The rubber sensing edge at each end of our tug needs something rigid to sit in. The edge is 30 mm high. Its foot is 25.6 mm wide and 4.5 mm thick, on a neck 15.6 mm wide, and it slides in from one end.

Behind it is a 1.5 mm steel skin: flat for 150 mm either side of the middle, then curving away at R100. The skin has M4 clearance holes at the middle and 120 mm either side, and an 8 mm hole for the edge's lead at 60 mm to one side. Edge and end caps together must span at least 360 mm and at most 440 mm.

If the tug stalls against something, it pushes with 450 N, perhaps right at the end of the edge. Make it 80 a year.

A foot that slides in wants a C-shaped channel of constant section, and makers of sensing edges sell one in 6063-T6 aluminium. I saw it to 396 mm and drill it; at 80 a year an own die makes no sense.

The channel is 30 mm high, 12 mm deep and 2 mm thick, with a 16 mm mouth for the neck. Behind the foot 3.5 mm stay free, so the low heads of three M4 screws fit underneath and the edge slides over them.

The ends reach 48 mm past the flat of the skin, with nothing behind them. A push of 450 N at the tip makes 21.6 N m where the support ends. The section's modulus is about 300 mm³, so that is 72 MPa, which this alloy carries. An 8 mm hole at 60 mm lets the lead through with a grommet.

The part in FreeCAD (millimetres):

```python
"""Bumper rail."""

import FreeCAD as App
import Part
from FreeCAD import Vector

BUMPER_L = 396
BUMPER_H = 30
RAIL_DEPTH = 12
RAIL_WALL = 2
BUMPER_SCREWS, BUMPER_LEAD_X, BUMPER_LEAD_D = (-120, 0, 120), 60, 8


def holes(points, d, depth):
    """Round tools from the back plane (y = 0) down into the piece."""
    return [Part.makeCylinder(d / 2, depth, Vector(x, 0, z), Vector(0, 1, 0)) for x, z in points]


def rail_section():
    """The bumper rail's C, with x outward from the shell and y up."""
    h, w, d = BUMPER_H / 2, RAIL_WALL, RAIL_DEPTH
    upper = [(0, h), (d, h), (d, h - 7), (d - w, h - 7), (d - w, h - w), (w, h - w)]
    return upper[::-1] + [(x, -y) for x, y in upper]


points = [Vector(-BUMPER_L / 2, x, y) for x, y in rail_section()]
profile = Part.Face(Part.makePolygon(points + points[:1]))
rail = profile.extrude(Vector(BUMPER_L, 0, 0))
rail = rail.cut(holes([(x, 0) for x in BUMPER_SCREWS], 4.5, RAIL_WALL))
rail = rail.cut(holes([(-BUMPER_LEAD_X, 0)], BUMPER_LEAD_D, RAIL_WALL))

result = rail
Part.show(result)
```
